In a robot arm's shoulder, a joint's output must be fixed to the side face of the link before it. One part goes between them. Datum: that side face, z = 0, outward positive; angles are common to both neighbours.

- Link: 118 mm face, pilot bore 92 mm, 3 mm deep; twelve M4 threads on a 102 mm circle, every 30 degrees from 15; a 3 mm dowel at 30 degrees on that circle, standing out 2 mm.
- Output: 90 g6 spigot whose end comes to z = 0; eight radial M5 threads every 45 degrees from 0, at z = 5.5; a 3 mm dowel on radius 41.5 mm at 22.5 degrees, standing out 2 mm toward the link.
- The joint's barrel starts at z = 12 and turns.
- A rubber band needs a 114 mm round seat.
- Leads pass through the middle.
- 150 N m, as torque or bending.
- 300 a year.

All faces are round and share one axis, so the ring is turned from 6061 tube and then drilled. It is 11 mm thick, which leaves 1 mm of air to the turning barrel. A 91.92 mm pilot centres it on the link and a 90 mm bore takes the spigot.

Of the link's twelve threads I use eight. The four at 45, 135, 225 and 315 degrees would run into the radial screws. Eight M4 at 4 kN and friction 0.1 on 51 mm hold 163 N m. Their heads are sunk 4.5 mm, under the end face.

The radial M5 heads sit on flat seats below the 114 mm surface, so the band covers them. Their holes have play, because bore, floor and dowel place the joint. The floor is a 2.5 mm lip joined to the ring by less than 1 mm, so it only sets depth; the fit and the screws' grip must carry the load.

The model, in FreeCAD:

```python
"""Coupling ring. The link's side face, z = 0 in the brief, is at z = -74 here; outward is positive in both."""

import math
import FreeCAD as App
import Part
from FreeCAD import Vector

CAST_SLIP = 0.08
LEAD_IN = 0.5
GAP = 1
CLEAR = {4: 4.5}
HEAD_ROOM = {4: 7.5}
screw = 4
end = -62
spigot, spigot_end, band_seat = 90, -74, 114
radial_hole, radial_room, radial_grip = 5.5, 9, 3
dowel_r, dowel_angle, mouth = 41.5, 22.5, 76
socket_end = end - GAP                                     # end face of the link that takes the output
radial_z = (socket_end + spigot_end) / 2
RADIAL_ANGLES, RADIAL_CHAMFER = range(0, 360, 45), 5.8     # the large joints' holes are chamfered to clear the fillet under an M5 head
DOWEL = 3
BRANCH_PILOT = 92
BRANCH_PILOT_DEPTH = 3
BRANCH_CIRCLE = 102
BRANCH_ANGLES, BRANCH_DOWEL_ANGLE = range(15, 360, 30), 30
RING_ANGLES, RING_GRIP = [a for a in BRANCH_ANGLES if a % 45], 6.5


def on_circle(r, angle, z=0):
    a = math.radians(angle)
    return Vector(r * math.cos(a), r * math.sin(a), z)


def corners(profile):
    """A turned profile (diameter, z[, chamfer]) as points in the XZ plane."""
    points, out = [Vector(p[0] / 2, 0, p[1]) for p in profile], []
    for k, p in enumerate(points):
        sides = (points[k - 1], points[(k + 1) % len(points)])
        out += [p + (q - p).normalize() * profile[k][2] for q in sides] if len(profile[k]) > 2 else [p]
    return out


def turned(profile):
    """A round piece, revolved about Z."""
    points = corners(profile)
    face = Part.Face(Part.makePolygon(points + points[:1]))
    return face.revolve(Vector(0, 0, 0), Vector(0, 0, 1), 360)


def socket_screws():
    """Flat heads in holes with 0.25 or 0.3 of play a side, so pilot, shoulder and dowel alone place the link. The screws draw the socket onto its close spigot,
    and friction carries the torque."""
    wall = (band_seat - spigot) / 2
    low = wall - radial_grip
    cutter = turned([(0, 0.5), (radial_room, 0.5), (radial_room, -low), (RADIAL_CHAMFER, -low),
                     (radial_hole, (radial_hole - RADIAL_CHAMFER) / 2 - low), (radial_hole, -wall - 0.5), (0, -wall - 0.5)])
    holes = []
    for a in RADIAL_ANGLES:
        place = App.Placement(on_circle(band_seat / 2, a, radial_z), App.Rotation(Vector(0, 0, 1), on_circle(1, a)))
        holes.append(cutter.transformed(place.toMatrix()))
    return holes


def coupling_ring_profile():
    """Joins the joint's output to the side face of the link before it, under the band"""
    back = spigot_end - BRANCH_PILOT_DEPTH + 0.5
    return [(mouth, back), (BRANCH_PILOT - CAST_SLIP, back, LEAD_IN), (BRANCH_PILOT - CAST_SLIP, spigot_end),
            (band_seat, spigot_end), (band_seat, socket_end, LEAD_IN), (spigot, socket_end, LEAD_IN), (spigot, spigot_end),
            (mouth, spigot_end)]


def coupling_ring_screws():
    width = socket_end - spigot_end
    holes = []
    for a in RING_ANGLES:
        holes.append(Part.makeCylinder(CLEAR[screw] / 2, width + 1, on_circle(BRANCH_CIRCLE / 2, a, spigot_end - 0.5)))
        holes.append(Part.makeCylinder(HEAD_ROOM[screw] / 2, width - RING_GRIP + 0.5, on_circle(BRANCH_CIRCLE / 2, a, spigot_end + RING_GRIP)))
    return holes


def coupling_ring_dowels():
    r = (DOWEL + 0.1) / 2
    return [Part.makeCylinder(r, BRANCH_PILOT_DEPTH + 0.5, on_circle(dowel_r, dowel_angle, spigot_end - BRANCH_PILOT_DEPTH)),
            Part.makeCylinder(r, socket_end - spigot_end + 1, on_circle(BRANCH_CIRCLE / 2, BRANCH_DOWEL_ANGLE, spigot_end - 0.5))]


profile = coupling_ring_profile()
holes = coupling_ring_screws() + coupling_ring_dowels() + socket_screws()

result = turned(profile).cut(holes)
Part.show(result)
```
